A 1.5 kg bench centrifuge must not slide when its lid button is pushed. Four feet grip the bench, helped by a ring of small fixed nubs.

- Datum: the underside of the base, 5.5 mm above the nubs' lower ends.
- Each foot is held in a round bore in the base, 7.6 mm across at its mouth and narrowing by 1 degree a side. The bore is free for 25 mm; a screw head lies beyond.
- The feet touch first. The unit's weight, 3.7 N a foot, presses them down until the nubs bear too.
- Button force: 6 N, or 1.5 N sideways a foot.
- The feet go in by hand from below, and stay in when the unit is lifted off the bench.
- Room: 30 mm across, inside the ring of nubs.
- Dry laboratory benches, wiped with 70% ethanol.
- 40,000 a year, four to a unit.

Each foot is a shallow cup, 29 mm across and hollowed by 3 mm. It reaches 6 mm below the base, 0.5 mm further than the nubs, so the weight flattens it a little and pushes air out from under it. Friction alone, at 0.5 for rubber on a dry bench, gives 3.7 x 0.5 = 1.8 N a foot, the nubs' share included, against the 1.5 N needed; suction comes on top. How well the cup seals on real benches is to be tested.

A flat shoulder, 16 mm across, bears on the base round the bore. Above it a stem 8 mm long carries two barbs, 8.4 mm across in a bore of about 7.5 mm. Their upper sides slope gently, so the foot goes in by hand. Their lower sides are steep and hold when the unit is lifted. The stem's tip narrows to 6.3 mm to find the bore.

EPDM grips well and withstands ethanol. The foot is round throughout and compression moulded in one piece, parted just above the lip.

CAD program (FreeCAD, mm):

```python
"""Suction foot."""

import math

import FreeCAD as App
import Part
from FreeCAD import Vector

BASE_Z = 6
PILLAR_BORE = 7.6
FOOT_D = 29


def turned(*corners):
    """A solid of revolution about z through (radius, z) corners; a third number rounds that corner."""
    points = [Vector(c[0], 0, c[1]) for c in corners]
    starts, ends, arcs = list(points), list(points), {}
    for i, corner in enumerate(corners):
        if len(corner) == 3:
            point, radius = points[i], corner[2]
            back = (points[i - 1] - point).normalize()
            ahead = (points[(i + 1) % len(points)] - point).normalize()
            half = back.getAngle(ahead) / 2
            starts[i] = point + back * (radius / math.tan(half))
            ends[i] = point + ahead * (radius / math.tan(half))
            middle = point + (back + ahead).normalize() * (radius / math.sin(half) - radius)
            arcs[i] = Part.Arc(starts[i], middle, ends[i]).toShape()

    edges = []
    for i in range(len(points)):
        if i in arcs:
            edges.append(arcs[i])
        edges.append(Part.LineSegment(ends[i], starts[(i + 1) % len(points)]).toShape())
    profile = Part.Face(Part.Wire(edges))
    return profile.revolve(Vector(0, 0, 0), Vector(0, 0, 1), 360)


def make_suction_foot():
    """Two barbs on its stem grip in the base's bore; z points up from the lip's lower edge, and the base's underside is at BASE_Z."""
    r, stem = FOOT_D / 2, PILLAR_BORE / 2 + 0.05
    barbs = [corner for z in (BASE_Z + 1.5, BASE_Z + 4.5) for corner in ((stem, z), (stem + 0.35, z + 0.2), (stem, z + 2))]
    return turned((0, 3), (6, 2.6), (r - 2, 0), (r, 0), (r, 1.5, 0.6), (8, BASE_Z), (stem, BASE_Z), *barbs, (stem - 0.7, BASE_Z + 8), (0, BASE_Z + 8))


result = make_suction_foot()
Part.show(result)
```
